This part keeps a pool cleaner's front wheel on its post. Heights count from the post's end.

- Post: a central boss 7.8 mm across ends at 0, with a 3.1 mm pilot for a 3.9 x 16 mm screw. The head is 7.4 mm across and 3.2 mm high.
- Bushing: fixed on the post, 30.4 mm across, ending at 3.4 mm. Its bore is 24.5 mm there, and a key on one side of the bore reaches to 10.3 mm from the axis. Its end has two opposite slots, 4.4 mm wide and 3 mm deep, right through its wall.
- Wheel hub: turns on the bushing and ends at 3.0 mm, 36.6 mm across.
- A cover closes the wheel from 11 mm upward.
- The wheel turns at 28 rpm, often reversing, and may rub on this part. The screw must not work loose.
- Pull: 64 N outward, when someone lifts the machine by a wheel.
- Pool water; 120,000 a year, two to a machine.

A wheel that rubs on a plain washer would slowly undo its screw. So the disc is keyed: two lugs, 4 mm wide and 2.6 mm deep, drop into the bushing's slots, and the wheel's drag ends there.

The disc is 42 mm across, which covers the whole end of the hub. It lies on the bushing at 3.4 mm and leaves the hub 0.4 mm of play. A cone in its middle reaches down to the boss, so the screw pulls against a firm seat instead of bending the disc.

The cone is recessed from outside. That keeps all walls near 2.4 mm for moulding and sinks the screw's head just below the surface, well clear of the cover. The screw still has 13.6 mm of thread in the post, ample for 64 N.

Acetal suits the rubbing face, since only water lubricates it.

CAD program (CadQuery, mm):

```python
"""Retaining disc. It seats on the post's end, keys into the bushing and keeps the wheel on.

The post's end lies at z = 25, and +z points outward, toward the cover.
"""

import cadquery as cq

SIDES = (1, -1)
CLEAR = 4.4
HUB_LENGTH = 28

seat, top = HUB_LENGTH - 3, HUB_LENGTH + 0.4

disc = (
    cq.Workplane("XZ")
    .moveTo(CLEAR / 2, seat)
    .lineTo(8.4, seat)
    .lineTo(8.8, top)
    .lineTo(21, top)
    .lineTo(21, top + 1.4)
    .tangentArcPoint((20, top + 2.4), relative=False)
    .lineTo(6.4, top + 2.4)
    .lineTo(6, seat + 2.4)
    .lineTo(CLEAR / 2, seat + 2.4)
    .close()
    .revolve(360, (0, 0), (0, 1))
)

keys = (
    cq.Workplane("XY", origin=(0, 0, top - 2.6))
    .pushPoints([(0, t * 13.6) for t in SIDES])
    .rect(4, 2.4)
    .extrude(3.6)
)

result = disc.union(keys)
```
